A gas balancer pulls on a robot's lower arm with up to 36 kN, and one of these holds each of its two eyes, which are 40 mm wide with a 40 mm bore. At one end the eye sits in a fork: two cheeks, each 25 mm thick with a 40 mm bore, 42 mm apart. At the other, it hangs beside a casting with a blind 40 mm bore, 50.5 mm deep and tapped M12 in its floor; there the eye's middle stands 21 mm off the casting's face. The same part should serve both places, 2,000 a year, and come out again for service.

The fork sets the length: 42 + 2 × 25 = 92 mm. In the casting 50.5 mm of that is buried, and the 41.5 mm outside carries the eye with half a millimetre over. One pin therefore fits both ends.

The casting is the hard case, because the pin is held on one side only. It bends with 36 kN × 21 mm = 756 N m. With a 13.5 mm hole through it the section modulus is 6.2 cm³, so the stress is 122 MPa, which quenched and tempered 42CrMo4 carries easily.

The hole lets an M12 screw pass right through. It ends in the casting's thread at one place and in a nut at the other, with washers that keep the eye on.

The pin is turned from both ends, then ground to 39.96 mm so that it slides in and out by hand. Both ends have 1 mm chamfers.

CAD program (CadQuery, mm):

```python
"""Balancer pin."""

import cadquery as cq

CLEAR = {3: 3.4, 4: 4.5, 5: 5.5, 6: 6.6, 8: 9, 10: 11, 12: 13.5, 16: 17.5, 20: 22}
SLIP = 0.04
PIN_D = 40
BRACKET_THICK = 25
BRACKET_GAP = 42
PIN_LENGTH = BRACKET_GAP + 2 * BRACKET_THICK

result = (
    cq.Workplane("XY")
    .circle((PIN_D - SLIP) / 2)
    .extrude(PIN_LENGTH)
    .edges("%CIRCLE")
    .chamfer(1)
    .faces(">Z")
    .workplane()
    .hole(CLEAR[12])
)
```
